- One of a pair of levers in a bucket linkage, standing on both sides of an excavator-type arm.
- It joins two 50 pins, 375 apart: one through the arm, one shared with the bucket's cylinder and a push link.
- Both pins turn with the rockers. Each is locked by a keeper plate with two M10 bolts, 50 apart and 32 from the pin's centre, toward the other pin.
- The hubs between the pair are 180 wide, with 1.5 on each side for shim and play.
- The cylinder pushes with up to 121 kN. By the linkage's angles, at most 0.81 of that pulls along the pair. As the cylinder retracts, up to 60 kN presses.
- Works in falling stone. 80 a year.

With a pin at each end and nothing between, a rocker is only pulled or pressed along its length. Half of 0.81 × 121 kN is 49 kN.

A flat 20 mm S355 plate does that. The ends are R52, which leaves 2 × 27 × 20 beside each pin: 45 MPa. In the middle 72 × 20 carries 34 MPa, so I waist it there with R300 hollows that run smoothly into the ends and save weight at the tip of the arm. In the holes the pin bears with 49,000 / (50 × 19) = 52 MPa.

The outline is laser-cut. As nothing is welded to it, both holes can be bored to size straight away, and the centre distance holds between the two of a pair. Keeper threads are tapped at both ends, so the same piece fits left and right.

The model, in OpenSCAD:

```openscad
// Rocker.

$fn = 360;

ROCKER_LENGTH = 375;
LEAD = 1; // lead-in chamfer
LUG_T = 20;
LUG_R = 52;
ROCKER_WAIST = 72;
ROCKER_WAIST_R = 300;
SMALL_PIN = 50;
KEEPER_W = 30;
KEEPER_PITCH = 50;
KEEPER_BITE = 8;

ORIGIN = [0, 0];
end = [ROCKER_LENGTH, 0];
hollow = ROCKER_WAIST / 2 + ROCKER_WAIST_R;
eps = 0.01;

function polar(length, angle) = length * [cos(angle), sin(angle)];

function bearing(way) = atan2(way.y, way.x);

function full_turn(angle) = (angle % 360 + 360) % 360;

// An outline wrapped counter-clockwise round [centre, radius]; a negative radius is a hollow.
function belt(wheels) =
    let (
        n = len(wheels),
        outs = [
            for (i = [0 : n - 1])
                let (a = wheels[i], b = wheels[(i + 1) % n], way = b[0] - a[0])
                bearing(way) - acos((a[1] - b[1]) / norm(way))
        ]
    )
    [
        for (i = [0 : n - 1])
            let (
                centre = wheels[i][0],
                radius = wheels[i][1],
                before = outs[(i + n - 1) % n],
                after = outs[i],
                wrap = radius > 0 ? full_turn(after - before) : -full_turn(before - after),
                steps = ceil(abs(wrap) * $fn / 360)
            )
            for (k = [0 : steps])
                centre + polar(radius, before + wrap * k / steps)
    ];

function keeper_holes(pin) = [
    for (side = [1, -1])
        [pin / 2 - KEEPER_BITE + KEEPER_W / 2, side * KEEPER_PITCH / 2]
];

// Cutter for a pin hole with its lead-in and, in the direction 'keeper', two M10 holes.
module pin_eye(at, pin, keeper) {
    translate(at) {
        translate([0, 0, -eps]) {
            cylinder(h = LUG_T + 2 * eps, r = pin / 2);
            cylinder(h = LEAD + 2 * eps, r1 = pin / 2 + LEAD + eps, r2 = pin / 2 - eps);
        }
        rotate(keeper)
            for (p = keeper_holes(pin))
                translate([p.x, p.y, -eps])
                    cylinder(h = LUG_T + 2 * eps, r = 10 / 2);
    }
}

module rocker() {
    difference() {
        linear_extrude(LUG_T)
            polygon(belt([
                [ORIGIN, LUG_R],
                [end / 2 - [0, hollow], -ROCKER_WAIST_R],
                [end, LUG_R],
                [end / 2 + [0, hollow], -ROCKER_WAIST_R]
            ]));
        pin_eye(ORIGIN, SMALL_PIN, 0);
        pin_eye(end, SMALL_PIN, 180);
    }
}

rocker();
```
